- Limits the swing of a rover's suspension arm to 30° each way. It turns with the arm's axle and strikes two fixed stops.
- Datum: the axle's axis, with the arm level.
- Axle: a hexagon 22 mm across flats and 9.3 mm long, with a shoulder on one side. An M20 nut, 32 mm across, presses this part against the shoulder and must not bottom on the hexagon.
- Stops: round, 18 mm across and 12 mm long, centred 29 mm to each side and 22 mm below the axis.
- An angle sensor sits above the axle, from 21 mm off the axis outward.
- A knock on a wheel presses it on either stop with 235 N m.
- It works inside the body, in damp air. Six a year.

A flat profile with a hexagonal hole can be cut whole by laser, so I use 10 mm S355 plate, zinc-plated against damp. The plate is 0.7 mm thicker than the hexagon is long, so the nut clamps the lever.

The hub is 40 mm across. It turns 1 mm clear of the sensor and leaves about 7 mm of steel outside the hexagon's corners.

An arm 18 mm wide hangs from it and ends 39 mm below the axis. At 30° each stop's centre lies 33.5 mm down the arm, so 235 N m becomes 7.0 kN. That force acts about 15.6 mm beyond the hub and bends the arm with 109 N m. Over 10 × 18² / 6 = 540 mm³ this is 203 MPa, against a yield of 355.

A straight edge would touch a round stop along a line. I cut a hollow of 9.02 mm radius into each edge, so the lever beds on the stop. Between the hollows 10 mm of width remains, which carries the shear at 69 MPa.

CAD program (build123d, mm):

```python
"""Stop lever."""

from build123d import *

BOGIE_SWING = 30
AXLE_HEXAGON = 22
LEVER_T = 10
LEVER_W = 18
LEVER_L = 39
LEVER_HUB = 40
BUFFER_D = 18
BUFFERS = [(s * 29, -22) for s in (-1, 1)]

with BuildPart() as lever:
    with BuildSketch():
        Circle(LEVER_HUB / 2)
        Rectangle(LEVER_W, LEVER_L, align=(Align.CENTER, Align.MAX))
        RegularPolygon(AXLE_HEXAGON / 2 + 0.12, 6, major_radius=False, mode=Mode.SUBTRACT)
        with Locations(*[Vector(p).rotate(Axis.Z, -s * BOGIE_SWING) for s, p in zip((-1, 1), BUFFERS)]):  # it beds on the round stops
            Circle(BUFFER_D / 2 + 0.02, mode=Mode.SUBTRACT)
    extrude(amount=LEVER_T)

result = lever.part
```
